The last link of a robot arm is a flange that tools bolt to, to ISO 9409-1-50-4-M6. Counting from the last joint's running seam, the joint's hub enters as a spigot 65.96 mm across, down to 11.5 mm, with eight M3 radial threads 4 mm in, and a rubber lip 69 mm across rubs on the flange's end. Inside goes a 58 mm circuit board on three M2.5 screws at 90°, 180° and 270° on a 50 mm circle. A push button and a four-pole socket, both with M8 × 0.5 threads and heads under 12 mm, must be reachable from opposite sides. The tool weighs up to 5 kg, the joint peaks at 28 N m, and the place is dusty and splashed. 300 a year.

Everything that matters here is round and shares one axis, so I turn it from 6061, drill it from both faces and all round its side, and anodise it. The tool side follows the standard: a 63 mm raised face, a 31.5 mm recess 6 mm deep, four M6 on a 50 mm circle and a 6 mm dowel hole. The M6 threads are blind: run through, they would open onto the circuit board, and splashes or an over-long screw could follow them in. So the metal there is 12 mm thick, for 9 mm of thread, 1.5 mm of run-out and a closed end of 1.5 mm. A drill's point would pierce that end, so I mill the holes flat-bottomed and mill their threads too. Let the tool's screws reach no more than 9 mm in, or they jam before they clamp.

The body is 78 mm across, and the whole piece is 40 mm long. A 66 mm bore, 12 mm deep, takes the hub; its eight countersunk screws share 28 N m as 106 N each and lie in a reduced neck that a band can cover. Beyond it a 60 mm room, 16 mm deep, holds the board.

That room leaves a 9 mm side wall, ample thread for the button and the socket. Each sits on a 13 mm spot face, so that its seal has a flat to press on.

CAD program (OpenSCAD, mm):

```openscad
// Tool flange.

$fn = 192;
eps = 0.01;

SUNK_HEAD = 2.24;  // ISO 10642: head over thread
SUNK_BELOW = 0.2;
BAND_WALL = 1;
PORT_ANGLES = [for (k = [0:7]) 22.5 + 45 * k];  // radial screws under each band

// The socket: outside, bore, its depth, the radial screws and the band over them
PORT_D = 74;
PORT_BORE = 66;
PORT_DEPTH = 12;
PORT_SCREW = 3;
PORT_BAND = 8;
PORT_NECK = PORT_D - 2 * BAND_WALL;

FLANGE_D = 78;
FLANGE_BODY = 31;
FLANGE_FACE = 40;
// ISO 9409-1-50-4-M6
ISO_FACE = 63;
ISO_RECESS = 31.5;
ISO_DEPTH = 6;
ISO_PCD = 50;
ISO_DOWEL = 6;
ISO_ANGLES = [45, 135, 225, 315];
FLANGE_ROOM = 60;
FLANGE_FLOOR = 28;
ISO_HOLE = 10.5;  // blind and flat-bottomed, with 9 of full thread, so that no splash reaches the board
FITTING_Z = 20.5;
FITTING_R = 38;
FITTING_SEAT = 13;
FITTING_THREAD = 8;
TOOL_BOARD_PCD = 50;
TOOL_BOARD_ANGLES = [90, 180, 270];

module polar(r, angle, z = 0) {
    rotate([0, 0, angle]) translate([r, 0, z]) children();
}

module countersink(screw, depth) {
    head = SUNK_HEAD * screw;
    hole = screw + 0.2;
    rotate_extrude($fn = 96)
        polygon([
            [0, 1],
            [(head + 0.45) / 2, 1],
            [(head + 0.45) / 2, 0.225],
            [hole / 2, (hole - head) / 2],
            [hole / 2, -depth],
            [0, -depth]
        ]);
}

// The heads of the port's screws
module radial_seats() {
    for (a = PORT_ANGLES)
        polar(PORT_NECK / 2 - SUNK_BELOW, a, PORT_BAND / 2)
            rotate([0, 90, 0]) countersink(PORT_SCREW, 4);
}

module flange_profile() {
    shoulder = PORT_BAND + 0.6;
    polygon([
        [PORT_BORE / 2, 0.5],
        [PORT_BORE / 2 + 0.5, 0],
        [PORT_NECK / 2, 0],
        [PORT_NECK / 2, shoulder],
        [FLANGE_D / 2 - 1.2, shoulder],
        [FLANGE_D / 2, shoulder + 1.2],
        [FLANGE_D / 2, FLANGE_BODY - 1],
        [FLANGE_D / 2 - 1, FLANGE_BODY],
        [ISO_FACE / 2, FLANGE_BODY],
        [ISO_FACE / 2, FLANGE_FACE - 1],
        [ISO_FACE / 2 - 1, FLANGE_FACE],
        [ISO_RECESS / 2 + 1, FLANGE_FACE],
        [ISO_RECESS / 2, FLANGE_FACE - 1],
        [ISO_RECESS / 2, FLANGE_FACE - ISO_DEPTH],
        [0, FLANGE_FACE - ISO_DEPTH],
        [0, FLANGE_FLOOR],
        [FLANGE_ROOM / 2, FLANGE_FLOOR],
        [FLANGE_ROOM / 2, PORT_DEPTH],
        [PORT_BORE / 2, PORT_DEPTH]
    ]);
}

// Seat and thread of the button and of the tool socket
module fitting() {
    cylinder(d = FITTING_SEAT, h = 2);
    translate([0, 0, -10]) cylinder(d = FITTING_THREAD, h = 10 + eps);
}

difference() {
    rotate_extrude() flange_profile();

    radial_seats();

    for (a = ISO_ANGLES)
        polar(ISO_PCD / 2, a, FLANGE_FACE - ISO_HOLE)
            cylinder(d = 6, h = ISO_HOLE + eps);

    translate([ISO_PCD / 2, 0, FLANGE_FACE - ISO_DEPTH])
        cylinder(d = ISO_DOWEL, h = ISO_DEPTH + eps);

    for (a = TOOL_BOARD_ANGLES)
        polar(TOOL_BOARD_PCD / 2, a, FLANGE_FLOOR - eps)
            cylinder(d = 2.5, h = 5.5 + eps);

    for (a = [-90, 90])
        polar(FITTING_R, a, FITTING_Z)
            rotate([0, 90, 0]) fitting();
}
```
